Under the tip of a robot's forearm, a recess with a nut and its screws lies open. It should be closed against dust and fingers, and look tidy from below.

Positions are from the quill's axis, x toward the elbow, and from the forearm's flat underside.
- The recess is 64.6 mm across. Nothing in it but the sleeve stands below the underside.
- A fixed sleeve, 40 mm across, comes down through the middle to 25 mm below.
- M3 threads, 7 mm deep: x = −15, y = ±32.5; x = 25, y = ±26.5; x = 61, y = 0, where the floor is only 6 mm thick and the thread goes right through.
- The tool flange may rise to 25 mm below the underside at worst.
- The cover must not touch the sleeve, which takes the blow of an end stop.
- It is fitted from below over the sleeve, before the tool flange is mounted.
- 1,000 a year, indoors.

With no load to carry, this is a thin shell. I mould it in PC-ABS with a 2 mm wall, which comes out finished in the colour of the plastic and needs no trimming round its holes.

A flat flange, 66 mm across, lies on the underside and closes the recess with a little overlap. It runs on to the fifth screw at x = 61, and four ears reach the other threads. Each has a 3.4 mm hole.

In the middle the wall drops into a bowl 14 mm deep, with a tail toward the elbow. At the tail's sloping end the wall thickens to about 2.8 mm. The bowl stiffens the shell round its large hole and stays well above the tool flange. Its sides lean by about 3°, so it leaves the mould freely, and the corners between bowl and flange are rounded. The hole is 40.8 mm across. That leaves 0.4 mm round the sleeve, so a blow on the end stop doesn't reach the plastic.

The part in FreeCAD (millimetres):

```python
"""Nose cover. The origin is on the quill's axis, 314 mm below the forearm's underside, and z points up."""

import math
import FreeCAD as App
import Part
from FreeCAD import Vector

CHASSIS_LOW = 314
NOSE_COVER_STEP = 300
NOSE_COVER_WALL = 2
NOSE_SLEEVE_R = 20
CLEARANCE = {3: 3.4, 4: 4.5, 5: 5.5, 6: 6.6, 8: 9}


def polar(r, angle, x=0, y=0):
    return Vector(x + r * math.cos(math.radians(angle)), y + r * math.sin(math.radians(angle)), 0)


def hull(*discs):
    """A face drawn tight round discs (x, y, radius), given anticlockwise."""
    ways = [math.degrees(math.atan2(b[1] - a[1], b[0] - a[0]) - math.acos((a[2] - b[2]) / math.dist(a[:2], b[:2]))) for a, b in zip(discs, discs[1:] + discs[:1])]
    edges = []
    for k, (x, y, r) in enumerate(discs):
        turn, following = (ways[k] - ways[k - 1]) % 360, discs[(k + 1) % len(discs)]
        edges.append(Part.Arc(*(polar(r, ways[k - 1] + turn * f, x, y) for f in (0, 0.5, 1))).toShape())
        edges.append(Part.makeLine(polar(r, ways[k], x, y), polar(following[2], ways[k], *following[:2])))
    return Part.Face(Part.Wire(edges))


def prism(face, start, end):
    """Extrudes a face between two heights."""
    return face.translated(Vector(0, 0, start)).extrude(Vector(0, 0, end - start))


NOSE_FILLET = NOSE_COVER_WALL / 2
COVER_PLAY = 0.4
NOSE_SCREWS = [(-15, -32.5), (-15, 32.5), (25, -26.5), (25, 26.5), (61, 0)]
NOSE_FLANGE_LOW = CHASSIS_LOW - NOSE_COVER_WALL


def turned_bowl(low_r, top_r, step, top, r=1):
    """The round part of the bowl, with its lower corner rounded."""
    corner = Vector(low_r, 0, step)
    side = Vector(top_r - low_r, 0, top - step).normalize()
    run = r * math.tan(math.atan2(side.z, side.x) / 2)
    centre = corner + Vector(-run, 0, r)
    start, end = corner - Vector(run, 0, 0), corner + side * run
    middle = centre + (corner - centre).normalize() * r
    foot, head, rim = Vector(0, 0, step), Vector(0, 0, top), Vector(top_r, 0, top)
    profile = Part.Wire([
        Part.makeLine(foot, start),
        Part.Arc(start, middle, end).toShape(),
        Part.makeLine(end, rim),
        Part.makeLine(rim, head),
        Part.makeLine(head, foot),
    ])
    return Part.Face(profile).revolve(Vector(0, 0, 0), Vector(0, 0, 1), 360)


def add_nose_bowl(shape, wall=0):
    """Adds the bowl under the nose, with its tail; or with a wall the room in it."""
    top, step = CHASSIS_LOW + bool(wall), NOSE_COVER_STEP + wall
    bowl = turned_bowl(25.3 - wall, 26 - wall, step, top)
    tail = [hull((10, 0, 19 - wall + d), (reach, 0, 9 - wall + d)) for reach, d in ((28, 0), (38, 0.5), (47, 1))]
    wires = [face.OuterWire.translated(Vector(0, 0, z)) for face, z in zip(tail, (step + 0.4, step + 4.5, top))]
    loft = Part.makeLoft(wires, True, False, False, 8)
    return shape.fuse(bowl).removeSplitter().fuse(loft).removeSplitter()


def round_bowl(shape, z, r):
    """Rounds the corner in which the bowl meets the flat face at that height."""
    flat = [f for f in shape.Faces if isinstance(f.Surface, Part.Plane) and abs(f.CenterOfMass.z - z) < 0.01 and f.BoundBox.ZLength < 0.01][0]
    inner = [w for w in flat.Wires if not w.isSame(flat.OuterWire)][0]
    return shape.makeFillet(r, inner.Edges)


def nose_outside():
    flange = prism(hull((0, 0, 33), (*NOSE_SCREWS[-1], 8)), NOSE_FLANGE_LOW, CHASSIS_LOW)
    ears = [prism(hull((x * 0.7, y * 0.7, 6), (x, y, 4)), NOSE_FLANGE_LOW, CHASSIS_LOW) for x, y in NOSE_SCREWS[:4]]
    outside = add_nose_bowl(flange.multiFuse(ears).removeSplitter())
    return round_bowl(outside, NOSE_FLANGE_LOW, NOSE_FILLET)


def nose_room():
    above = Part.makeBox(115, 80, 2, Vector(-40, -40, CHASSIS_LOW))
    room = add_nose_bowl(above, NOSE_COVER_WALL)
    return round_bowl(room, CHASSIS_LOW, NOSE_FILLET + NOSE_COVER_WALL)


def nose_openings():
    sleeve = Part.makeCylinder(NOSE_SLEEVE_R + COVER_PLAY, NOSE_COVER_WALL + 2, Vector(0, 0, NOSE_COVER_STEP - 1))
    screws = [Part.makeCylinder(CLEARANCE[3] / 2, NOSE_COVER_WALL + 1, Vector(x, y, NOSE_FLANGE_LOW - 1)) for x, y in NOSE_SCREWS]
    return [sleeve, *screws]


cover = nose_outside().cut(nose_room())
for opening in nose_openings():
    cover = cover.cut(opening)

result = cover.removeSplitter()
Part.show(result)
```
